- Job: front cross-member of the cabinet on a children's gait trainer. It ties two posts and carries the lift.
- Datum: x from the middle, y rearward from the post line, z up from the post tops.
- Posts at (±360, 0), each with an M8 screw from above. Guide rods of 25 at (±292, 0), dropped in from above through holders of 30.
- Lifting cord at (0, 26); M12 sensors at (−60, 26) and (−140, 26).
- Steel sheet neighbours: tray wall at y 80; cheeks at x ±379.5 and y −22, inside corner radius 10; two upright winch plates near the middle.
- Hood underside at z 84.5, with M4 screws at x ±90 and ±240, y −6. A stop button of 22 hangs from it at (0, 6), nut 30 across its corners.
- Load: 1,500 N down at the middle.
- Indoors, wiped with disinfectant. 100 a year.

The beam spans 720 mm between posts and meets steel sheet behind and at both ends, so it is steel too and can be welded to it. Laser cutting and two bends make it from 2 mm DC01 without tooling. It is painted after welding, as bare DC01 would rust under the disinfectant.

The shelf lies on the posts and runs back to the tray. The web rises to the hood, and a 26 mm lip at its top takes clinch nuts for the hood's screws.

The lip is cut away beyond x ±270, because the rods come down there and a key must reach the M8 screws. It is also open for 44 mm in the middle, for the stop button. That makes the middle the most stressed section, with about 3,200 mm³. There 1,500 N gives 1,500 × 720 / 4 = 270 N m, or 83 MPa, below the 140 MPa at which DC01 may start to yield.

The web stops at x ±369, clear of the cheeks' rounded corners. The cord's hole is 20 mm, which leaves room for a grommet.

CAD program (OpenSCAD, mm):

```openscad
// Beam. x and y are as in the brief; z counts from the underside of the cabinet's floor, so the post tops lie at z = 172.

$fn = 96;

SIDE_X = 360;
SOFFIT = 172;
CABINET_TOP = 258;
CABINET_X = 379.5;
CABINET_FRONT = -22;
RECESS_Y = 80;
SKIN = 1.5;
BEAM_T = 2;
HOOD_SCREWS = [-240, -90, 90, 240];
HOOD_TOP_Y = -6;
ROD_X = 292;
CORD_Y = 26;
CORD_HOLE = 20;
TOP_SWITCH_AT = [-60, CORD_Y];
HEIGHT_SENSOR_AT = [-140, CORD_Y];
CLEAR_M8 = 9;
CLINCH_HOLE_M4 = 5.4;

lip_top = CABINET_TOP - SKIN;
lip_y = 4;
r_in = BEAM_T;
r_out = r_in + BEAM_T;
eps = 0.5;

function arc(c, r, from, to, steps = $fn / 4) =
    [for (i = [0:steps])
        let (a = from + (to - from) * i / steps)
        c + r * [cos(a), sin(a)]];

// The section of the bent sheet, drawn in y and z.
module section() {
    upper = [CABINET_FRONT + r_out, lip_top - r_out];
    lower = [CABINET_FRONT + r_out, SOFFIT + r_out];
    polygon(concat(
        [[lip_y, lip_top]],
        arc(upper, r_out, 90, 180),
        arc(lower, r_out, 180, 270),
        [[RECESS_Y, SOFFIT], [RECESS_Y, SOFFIT + BEAM_T]],
        arc(lower, r_in, 270, 180),
        arc(upper, r_in, 180, 90),
        [[lip_y, lip_top - BEAM_T]]
    ));
}

module slab(x, y, z) {
    translate([min(x), min(y), min(z)])
        cube([max(x) - min(x), max(y) - min(y), max(z) - min(z)]);
}

// Holes through the sheet whose underside lies at z.
module drill(d, z, spots) {
    for (p = spots)
        translate([p[0], p[1], z - eps])
            cylinder(d = d, h = BEAM_T + 2 * eps);
}

module beam() {
    difference() {
        rotate([90, 0, 90])
            linear_extrude(height = 2 * CABINET_X, center = true)
                section();

        for (s = [-1, 1]) {
            slab([s * 369, s * 380], [-30, -11], [0, CABINET_TOP]);
            slab([s * 270, s * 380], [-30, 10], [CABINET_TOP - 9, CABINET_TOP]);
        }
        slab([-22, 22], [-30, 10], [CABINET_TOP - 9, CABINET_TOP]);

        drill(CLINCH_HOLE_M4, lip_top - BEAM_T, [for (x = HOOD_SCREWS) [x, HOOD_TOP_Y]]);
        drill(CLEAR_M8, SOFFIT, [[SIDE_X, 0], [-SIDE_X, 0]]);
        drill(30.3, SOFFIT, [[ROD_X, 0], [-ROD_X, 0]]);
        drill(CORD_HOLE, SOFFIT, [[0, CORD_Y]]);
        drill(12.2, SOFFIT, [TOP_SWITCH_AT, HEIGHT_SENSOR_AT]);
    }
}

beam();
```
